A locknut clamps a taper bearing on a 30 mm pin, but it can't press on the bearing directly. Design what goes between.

- Datum: the end face of the bearing's cone. It lies 4 mm deep inside a 48 mm hole in a plate.
- The nut is M30 x 1.5, 45 mm across and 7 mm high. It is turned by a hook spanner from the side, so it must stand wholly outside the hole.
- The pin ends 13 mm beyond the datum, and the nut should have its full height on it.
- The bearing's cage turns close round the cone's face and must not be touched.
- Clamping force: up to 10 kN. The nut must not tilt the cone.
- 320 a year.

The length has little freedom. Under 4 mm the nut sits in the plate's hole, where a hook spanner can't grip it; over 6 mm it runs off the pin. I take 5 mm, which leaves 1 mm at each end.

The outside should press on the cone's face and not on the cage. Bearing tables allow at most 35 mm at this end of a 32006's cone; a ring of 36 mm is 1 mm over that, and can rub on the cage. So I make the outside 35 mm, with no tolerance upward. The gap there is small even then, so the first ones should be checked for rubbing. The bore is 30.1 mm, so the ring slides over the pin without play that matters. At 35 mm its faces have about 220 mm², but the cone's rounded corner takes the inner edge away, up to a diameter of about 32 mm. That leaves some 125 mm² on the cone, and 10 kN presses it with 80 MPa, still easy for free-cutting steel.

The ring is bored and parted from bar. Then both faces are made parallel, since a wedge here would tilt the cone and spoil the bearing's setting. Chamfers of 0.3 mm on the outer edges keep burrs off the faces.

The part in build123d (millimetres):

```python
"""Cone spacer."""

import math
from build123d import *

ELBOW_BEARING = (30, 55, 17, 17, 13)  # 32006
CONE_SPACER_D = 35  # the most that the bearing's cage allows: no tolerance upward
CONE_SPACER_L = 5
SPACER_D, SPACER_BORE = 16, 10.2


def corners(profile):
    """The outline of a turned piece; a third number at a corner is its chamfer."""
    points = []
    for before, here, after in zip(profile[-1:] + profile, profile, profile[1:] + profile):
        if len(here) == 2:
            points.append(here)
        else:
            for other in (before, after):
                share = here[2] / math.dist(here[:2], other[:2])
                points.append((here[0] + (other[0] - here[0]) * share, here[1] + (other[1] - here[1]) * share))
    return points


def half_section(profile):
    with BuildSketch(Plane.XZ) as sketch:
        Polygon(*corners(profile), align=None)
    return sketch.sketch


def spacer_profile(length, outside=SPACER_D, bore=SPACER_BORE):
    return [(bore / 2, 0), (outside / 2, 0, 0.3), (outside / 2, length, 0.3), (bore / 2, length)]


CONE_SPACER = spacer_profile(CONE_SPACER_L, CONE_SPACER_D, ELBOW_BEARING[0] + 0.1)

with BuildPart() as spacer:
    revolve(half_section(CONE_SPACER), Axis.Z)

result = spacer.part
```
